Background: in a motor-driven dispenser, two small stainless jaws pull a piston. Each swings 10° on a pin fixed in a plastic carriage. 20,000 pins are needed a year.

- The jaw is 1.2 mm thick, with an eye of 2.7 mm. It must turn freely without rattling.
- The carriage is acetal, with a 1.72 mm hole through 6.7 mm of material or more. The jaw lies against the hole's rim.
- Load from the jaw: up to 20 N across the pin, and 10 N along it, pulling it out.
- A sliding cam passes 1.38 mm beyond the jaw's outer face and must not touch.
- Goes in from the jaw's side, by hand and without a gauge.

The pin has to be pressed hard yet leave the jaw free, so it gets a shoulder. The shoulder is 2.6 mm across and 1.36 mm long: it lands on the carriage and leaves the 1.2 mm jaw 0.16 mm of end play and 0.1 mm in the eye.

The 1.8 mm shank is knurled and goes 5.1 mm into the 1.72 mm hole, to resist the 10 N pull. A head 4.4 mm across and 0.8 mm high keeps the jaw on. With the end play it stays 0.4 mm short of the cam.

The weakest section is the shank at the shoulder. With 20 N acting 0.68 mm away, the bending stress is 13.6 / 0.57 = 24 MPa, which is low for brass.

C260 brass upsets well, so cold heading forms head and shoulder from wire with hardly any waste. Nickel plating protects it.

The model, in FreeCAD:

```python
"""Jaw pin. Pressed home to its shoulder, on which the jaw turns; the shank is knurled and drawn plain."""

import FreeCAD as App
import Part
from FreeCAD import Vector

JAW_T = 1.2
JAW_PLAY = 0.08
PIN_HEAD, PIN_SHOULDER, PIN_SHANK = (4.4, 0.8), (2.6, JAW_T + 2 * JAW_PLAY), (1.8, 6.5)

head = Part.makeCylinder(PIN_HEAD[0] / 2, PIN_HEAD[1], Vector(0, 0, -PIN_HEAD[1]))
shoulder, shank = [Part.makeCylinder(d / 2, long) for d, long in (PIN_SHOULDER, PIN_SHANK)]
pin = head.multiFuse([shoulder, shank]).removeSplitter()

ends = [e for e in pin.Edges
        if any(abs(e.CenterOfMass.z - z) < 1e-4 for z in (-PIN_HEAD[1], PIN_SHANK[1]))]
pin = pin.makeChamfer(0.2, ends)

result = pin
Part.show(result)
```
